Please design the seal between the chamber and the lid of a refrigerated centrifuge. It keeps moist room air out of a bowl that runs as cold as −9 °C, and it covers the gap between bowl and deck.

Heights are from the deck's top face, radii from the bowl's axis. The bowl's steel wall is 1 mm thick with its inside at radius 170 mm, and its bare edge stands 2 mm high. The deck is 2 mm thick and its hole has a radius of 173 mm. When the lid is locked, its flat underside lies 6 mm up, between radii 162 and 184 mm.

Shutting the lid by hand may take 60 N at most, and the gas spring already uses part of that. Users wipe the seal with 70% ethanol. For service it must come off by hand, because the housing lifts away over the bowl. Yearly need: 1,500.

The seal has to close softly, hold on to a thin steel edge and still pull off. I mould it as one ring in EPDM, which stays flexible at −9 °C and tolerates water and ethanol.

A groove 0.7 mm wide takes the bowl's 1 mm edge and grips it without glue. The groove's inner side runs on as a skirt to 22 mm below the deck's top face. The skirt is 0.3 mm larger in radius than the bowl, so it presses on the wall all the way down.

Outside the groove, a short tongue drops into the deck's hole with 0.5 mm to spare. A flange covers the hole's edge and reaches radius 190 mm.

Only a thin lip touches the lid. It is 1 mm thick at its tip, leans inward and stands 7.5 mm high, so the lid bends it by 1.5 mm. The body stops at 5 mm, 1 mm short of the lid. Squeezing a solid ring would take much more of the 60 N. The body's top corners are rounded for wiping.

The model, in FreeCAD:

```python
"""Gasket."""

import FreeCAD as App
import Part
from FreeCAD import Vector

DECK_Z = 270
SKIN = 2
BOWL_Z = 115
BOWL_R = 170
BOWL_T = 1
BOWL_DEPTH = 157
GASKET_R, LID_Z = 190, 278
LINER_T = 2
GASKET_GRIP = 0.3  # its groove is that much narrower than the bowl's edge, which it grips; it pulls off for service
GASKET_LIP = [(167, 1.6), (168.5, 2.9), (164, 7.5), (163.2, 6.9)]  # the shut lid bends it down from 7.5 to 6


def ring(points):
    """The (radius, z) outline, turned about the z axis."""
    outline = [Vector(r, 0, z) for r, z in points]
    face = Part.Face(Part.makePolygon(outline + outline[:1]))
    return face.revolve(Vector(0, 0, 0), Vector(0, 0, 1), 360)


rim, top = BOWL_Z + BOWL_DEPTH - DECK_Z, LID_Z - LINER_T - DECK_Z - 1
gasket = ring([(BOWL_R - 2.5, -22), (BOWL_R + GASKET_GRIP, -22), (BOWL_R + GASKET_GRIP, rim), (BOWL_R + BOWL_T, rim), (BOWL_R + BOWL_T, -SKIN), (BOWL_R + 2.5, -SKIN), (BOWL_R + 2.5, 0),
               (GASKET_R, 0), (GASKET_R - 0.5, top), (BOWL_R - 4, top)])
top_edges = [e for e in gasket.Edges if isinstance(e.Curve, Part.Circle) and abs(e.CenterOfMass.z - top) < 1e-6]
gasket = gasket.makeFillet(4.5, top_edges)
gasket = gasket.fuse(ring(GASKET_LIP)).removeSplitter()

result = gasket
Part.show(result)
```
